- Keeps the outer rings of two wheel bearings apart in one straight bore of 62 mm.
- Datum: the shoulder at the bore's inner end. The first bearing fills 0 to 16 mm and the second 42 to 58 mm. A circlip closes the stack.
- The outer rings' flat faces begin at about 57 mm diameter. Inside that, the bearing seals lie 0.2 mm below the faces.
- A sleeve of 37 mm diameter and equal length turns inside it with the axle.
- Load: about 390 N along the axle when the wheel skids sideways, either way.
- Closed in behind a shaft seal.
- 240 a year.

With a loose ring between the bearings, the housing needs no land in the middle. Both seats can then be bored straight through in one chucking.

The ring is turned from S235 tube and blackened. It stands still and carries only thrust: 390 N on about 400 mm² of flat end face is 1 MPa, so plain steel is enough.

The length is 26 mm, the same as the sleeve on the axle. The two should be faced to match, because any difference loads the bearings against each other. The outside is 61.9 mm, which slides into the bore with 0.1 mm of play. The bore is 56 mm. That gives a wall of about 3 mm, stiff enough to hold in the chuck, and clears the turning sleeve by 9.5 mm all round. Chamfers of 0.4 mm on all four edges help it enter the bore.

The part in build123d (millimetres):

```python
"""Outer spacer. z = 0 is its end against the first bearing, 16 mm out from the bore's shoulder. BEARING_AT is measured along the axle from the robot's middle."""

from build123d import *

HOUSING_SHOULDER_D = 56
AXLE_BEARING_D = 62
AXLE_BEARING_W = 16
BEARING_AT = (226, 268)


def turned(*points):
    """A solid of revolution about z through (r, z) points; a third number is a chamfer at that corner."""
    outline = []
    for k, (r, z, *edge) in enumerate(points):
        here = Vector(r, z)
        outline += [here + (Vector(*near[:2]) - here).normalized() * edge[0] for near in (points[k - 1], points[(k + 1) % len(points)])] if edge else [here]
    with BuildSketch(Plane.XZ) as section:
        Polygon(*outline, align=None)
    revolve(section.sketch, Axis.Z)


def ring(inside, outside, low, high, edge=0.0):
    corner = (edge,) if edge else ()
    turned((inside / 2, low, *corner), (outside / 2, low, *corner), (outside / 2, high, *corner), (inside / 2, high, *corner))


with BuildPart() as spacer:
    ring(HOUSING_SHOULDER_D, AXLE_BEARING_D - 0.1, 0, BEARING_AT[1] - BEARING_AT[0] - AXLE_BEARING_W, 0.4)

result = spacer.part
```
